A robot mower touches walls and furniture nose first, at up to 0.45 m/s, and should not scratch them or wear its own plastic nose. The part covers the middle of that nose, where it is glued on. The usable face lies between 113.8 and 154 mm above the ground and 34 mm to each side of the centre. It curves with a 200 mm radius over the middle 43 mm, then runs straight, falling back by 6 degrees. From top to bottom it leans back by 2 degrees. Blows reach 400 N. Expect sun, rain and frost, and 4,000 pieces a year.

What touches first must be soft and must last outdoors, so I choose EPDM, which stands sun, rain and frost well. The pad is pressed in a mould to the nose's own curve and lean. A flat strip bent round it would always pull at its glued ends.

It is 54 mm wide and 32 mm high, from 114 to 146 mm above the ground. That stays clear of the face's sides and top edge and leaves some 1,700 mm² for the glue. A flat wall never bears on all of it, as the pad's front falls back by about 1.7 mm to the sides and 1.1 mm to the bottom. The upper middle takes the blow. Pressed in by 0.5 mm, it meets the wall on a patch some 28 mm wide and 14 mm high that narrows downward, about 270 mm². There 400 N make about 1.5 MPa on average, which solid EPDM bears; a softer grade sinks deeper and spreads the load further.

The thickness is 2.5 mm throughout: enough to stand proud, so that the pad and not the plastic meets a flat wall. The outer edges are rounded by 1.5 mm and the corners by 2.5 mm, which gives a scraping edge less to catch and peel.

The model, in CadQuery:

```python
"""Nose pad."""

import math
import cadquery as cq

BEAM_PLAN = [(-453, 0), (-449, 37)]
BEAM_R = 200
BEAM_Z = 97
SEAM_Z = 154
BEAM_DRAFT = 2
PAD_W, PAD_Z, PAD_T = 54, (114, 146), 2.5


def tan(degrees):
    return math.tan(math.radians(degrees))


def plan(z, inset=0.0):
    """The nose of the beam's outline at height z, drawn in by inset."""
    (x0, y0), (x1, y1) = BEAM_PLAN
    sweep = math.atan2(x1 - x0, y1 - y0)
    centre = x0 + BEAM_R / math.cos(sweep)
    radius = BEAM_R - inset
    x, y = centre - radius * math.cos(sweep), radius * math.sin(sweep)
    end_x, end_y = x + 12 * math.sin(sweep), y + 12 * math.cos(sweep)
    return (
        cq.Workplane("XY", origin=(0, 0, z))
        .moveTo(end_x, -end_y)
        .lineTo(x, -y)
        .threePointArc((centre - radius, 0), (x, y))
        .lineTo(end_x, end_y)
        .lineTo(-430, end_y)
        .lineTo(-430, -end_y)
        .close()
        .val()
    )


def face(inset):
    """The drafted nose of the beam, drawn in by inset."""
    lean = tan(BEAM_DRAFT)
    wires = [plan(z, inset + (SEAM_Z - z) * lean) for z in (BEAM_Z, SEAM_Z)]
    return cq.Workplane(obj=cq.Solid.makeLoft(wires, True))


pad = (
    cq.Workplane("YZ", origin=(-460, 0, 0))
    .center(0, sum(PAD_Z) / 2)
    .rect(PAD_W, PAD_Z[1] - PAD_Z[0])
    .extrude(20)
    .edges("|X")
    .fillet(2.5)
    .intersect(face(-PAD_T))
    .cut(face(0))
)

# the fillet runs on round the whole front rim
result = pad.faces("<X").edges(">Z").fillet(1.5)
```
